This plate fixes a paddle-aiming head to a furnace loader's carriage. Positions are from the centre of its top face, forward being toward the furnace.

- Carriage bed: 457 x 324 mm, with side guides for a 15.88 mm plate with round edges.
- Eight M6 screws come up from below, 131.5 and 176 mm fore and aft, 151 mm each side.
- A draw pin (neck 11 mm, head 17 mm) seats 21 mm inside the front end, its head 6 to 9 mm below the top face.
- Two steel ball tips, radius 3.9 mm, stand 194.5 mm forward and 130.5 mm each side. They slide 14 mm to either side and press with up to 1.0 kN each.
- A 15.83 mm steel ball is centred at top-face level, 218.4 mm back. Its 3 x 20 mm crosswise pin, 3 mm lower, must rock 4.4° but not turn.
- A retainer over the ball, with M6 screws 18 mm each side, pulls up with 1.36 kN.
- A 14 mm sight hole goes through on the middle line, 189 mm forward, under one of the head's screws.
- Mass at most 7 kg. Clean-room air, wiped with isopropanol. 60 a year.

The carriage sets the outline, thickness and edges, so the open choice is material. At 457 x 324 x 15.9 mm, steel would weigh about 18 kg. 6061-T6 weighs 6.3 kg. I mill it from plate and anodise it, which leaves no paint to flake.

The carriage holes are tapped right through, so no screw head stands on the top face. The T-slot opens upward and forward, with 0.2 mm of play at the neck and 0.5 mm at the head.

A 15.88 mm spherical cup takes the lower half of the ball, and a 6.6 mm hole drains it. The pin's slot is 3.97 mm wide and 6 mm deep. At 4.4° the pin moves 0.2 mm sideways and its ends dip 0.8 mm, so it rocks freely, yet the slot's sides stop it after about 3° of turn.

The ball tips stand on the plain face, which lets them slide. The price is a dent: 1.0 kN on about 900 MPa of hardness needs 1.1 mm², a mark 1.2 mm across. It is about 0.05 mm deep, which is through the anodising, so a tip slid under that load ploughs a groove and sheds particles. Take the paddle's weight off the head before swinging it, and wipe the tips' tracks afterwards.

The part in FreeCAD (millimetres):

```python
"""Base plate."""

import FreeCAD as App
import Part
from FreeCAD import Vector

M6 = 6
PIN_L = 20
BASE_L, BASE_W, BASE_T = 457.2, 324, 15.88
BASE_HOLE_XS, BASE_HOLE_Y = (131.5, 176), 151
TEE_L, TEE_NECK, TEE_HEAD, TEE_DEPTH, TEE_H = 21, 11.2, 17.5, 9, 3.2
SIGHT_X, SIGHT_D = 189, 14  # sight hole under one of the head's screws
TABLE_L = 412.8
STUD_BACK = 12  # from the rear end of the head's own plate, TABLE_L long, back to the ball's centre
STUD_X = -TABLE_L / 2 - STUD_BACK
SEAT_D = 15.88
SEAT_DRAIN = 6.6
PIN_SLOT_W = 3.97
PIN_SLOT_DEPTH = 6
RETAINER_Y = 18


def both(x, y):
    """A pair of places either side of the middle plane."""
    return [(x, -y), (x, y)]


def slot(length, width):
    """A slot face along x, centred on the origin; length is between the arc centres."""
    x, r = length / 2, width / 2
    return Part.Face(Part.Wire([
        Part.LineSegment(Vector(-x, -r, 0), Vector(x, -r, 0)).toShape(),
        Part.Arc(Vector(x, -r, 0), Vector(x + r, 0, 0), Vector(x, r, 0)).toShape(),
        Part.LineSegment(Vector(x, r, 0), Vector(-x, r, 0)).toShape(),
        Part.Arc(Vector(-x, r, 0), Vector(-x - r, 0, 0), Vector(-x, -r, 0)).toShape(),
    ]))


def hole(x, y, diameter):
    """A cutter right through the plate."""
    return Part.makeCylinder(diameter / 2, BASE_T + 2, Vector(x, y, -BASE_T - 1))


BASE_HOLES = [(s * x, y) for y in (-BASE_HOLE_Y, BASE_HOLE_Y) for s in (-1, 1) for x in BASE_HOLE_XS]

# the profile's x goes to y and its y to z
profile = slot(BASE_W - BASE_T, BASE_T)
profile.Placement = App.Placement(
    Vector(-BASE_L / 2, 0, -BASE_T / 2), App.Rotation(Vector(1, 1, 1), 120)
)
base = profile.extrude(Vector(BASE_L, 0, 0))

for x, y in BASE_HOLES + both(STUD_X, RETAINER_Y):
    base = base.cut(hole(x, y, M6))
base = base.cut(hole(SIGHT_X, 0, SIGHT_D))
base = base.cut(hole(STUD_X, 0, SEAT_DRAIN))
base = base.cut(Part.makeSphere(SEAT_D / 2, Vector(STUD_X, 0, 0)))

for width, height in ((TEE_NECK, TEE_DEPTH), (TEE_HEAD, TEE_H)):
    tee = slot(2 * TEE_L, width).translated(Vector(BASE_L / 2, 0, -TEE_DEPTH))
    base = base.cut(tee.extrude(Vector(0, 0, height)))

pin_slot = slot(PIN_L, PIN_SLOT_W)
pin_slot.Placement = App.Placement(
    Vector(STUD_X, 0, -PIN_SLOT_DEPTH), App.Rotation(Vector(0, 0, 1), 90)
)
base = base.cut(pin_slot.extrude(Vector(0, 0, PIN_SLOT_DEPTH)))

result = base.removeSplitter()
Part.show(result)
```
